Needed: 200 rods a year that carry the tilting head of a glue dispenser and slide through a 20 mm clamp bore, 40 mm long. Measured from the rod's front end, the clamp's front face must be able to stand anywhere from 38 to 98 mm back. An M5 screw in the middle of the clamp's top, its end 8 mm from the rod's axis, is there to stop rotation and limit that travel. At the front a cross shaft sits against the rod, with a groove 14 mm wide, 5 deep and upright, and an M6 screw through it on the rod's axis, which goes 12 mm into the rod. A landing needle pushes up with 81 N, 131 mm ahead of the front end and up to 48 mm to the right of the axis.

Bending is worst with the rod fully forward: 81 × (98 + 131) mm = 18.5 N m at the clamp's face. The 20 mm rod, weakened by its keyway, has about 660 mm³ there, so 28 MPa. Stiffness and a good grip matter more than strength.

Stainless 303 turns easily and needs no coating that a clamp would mark. The rod is ground to 19.96 mm, which slides by hand in the bore.

The keyway in the top is 5.2 mm wide, 3 deep and 65 long, which gives the M5 screw its 60 mm of travel. Length is 136 mm; fully forward, 38 of the clamp's 40 mm are still filled.

Two flats leave a tongue 13.9 mm wide and 6 long at the front. It keys into the shaft's groove, so the M6 screw, in a thread 14 mm deep, only pulls and doesn't have to hold the angle.

The part in OpenSCAD (millimetres):

```openscad
// Reach rod. Its front end is at z = 0, it runs back along +Z, and its top faces -Y.

$fn = 96;
eps = 0.01;

PITCH = [[2, 0.4], [2.5, 0.45], [3, 0.5], [4, 0.7], [5, 0.8], [6, 1]];
LEAD_IN = 0.5;
PLAY = 0.04;  // comes off the rod, so that it slides in the clamp's bore
COLUMN_AT = [78, 302];
ARM_Z = 161;
ARM_W = 34;
ARM_THIN = 15;
STAGE = [90, 40, 17];
STAGE_X = -118;
STAGE_Y = (STAGE[1] - ARM_W) / 2;
REACH_D = 20;
REACH_RANGE = [-40, 20];
SUPPORT_AT = [COLUMN_AT[0] + STAGE_X, COLUMN_AT[1] + STAGE_Y, ARM_Z + ARM_THIN + STAGE[2]];
REACH_L = 136;
KEYWAY_W = 5.2;
KEYWAY_DEPTH = 3;
TONGUE_W = 14;
TONGUE_L = 6;
REACH_TAP = 14;
TILT_Y = 220;
SHAFT_SEAT = 7;
KEY_PLAY = 0.1;

KEYWAY_Z = SUPPORT_AT[1] - TILT_Y - SHAFT_SEAT - (REACH_RANGE[0] + REACH_RANGE[1]) / 2;
KEYWAY_L = REACH_RANGE[1] - REACH_RANGE[0] + 5;

// A round bar with both ends chamfered.
module bar(d, l, c) {
    rotate_extrude()
        polygon([
            [0, 0], [d / 2 - c, 0], [d / 2, c],
            [d / 2, l - c], [d / 2 - c, l], [0, l]
        ]);
}

// A hole that runs up from z = 0.
module drill(d, depth) {
    translate([0, 0, -eps])
        cylinder(d = d, h = depth + eps);
}

// A blind tapped hole, drilled three pitches deeper.
module tap(size, depth) {
    pitch = lookup(size, PITCH);
    drill(size, depth);
    drill(size - pitch, depth + 3 * pitch);
}

// A slot along Y, with its overall length and width.
module slot(l, w) {
    hull()
        for (side = [-1, 1])
            translate([0, side * (l - w) / 2])
                circle(d = w);
}

module rod() {
    difference() {
        bar(REACH_D - PLAY, REACH_L, LEAD_IN);

        // tongue
        for (side = [0, 1])
            mirror([side, 0, 0])
                translate([(TONGUE_W - KEY_PLAY) / 2, -REACH_D / 2, -eps])
                    cube([REACH_D, REACH_D, TONGUE_L + eps]);

        // keyway
        translate([0, KEYWAY_DEPTH - REACH_D / 2, KEYWAY_Z])
            rotate([90, 0, 0])
                linear_extrude(KEYWAY_DEPTH)
                    slot(KEYWAY_L, KEYWAY_W);

        tap(6, REACH_TAP);
    }
}

rod();
```
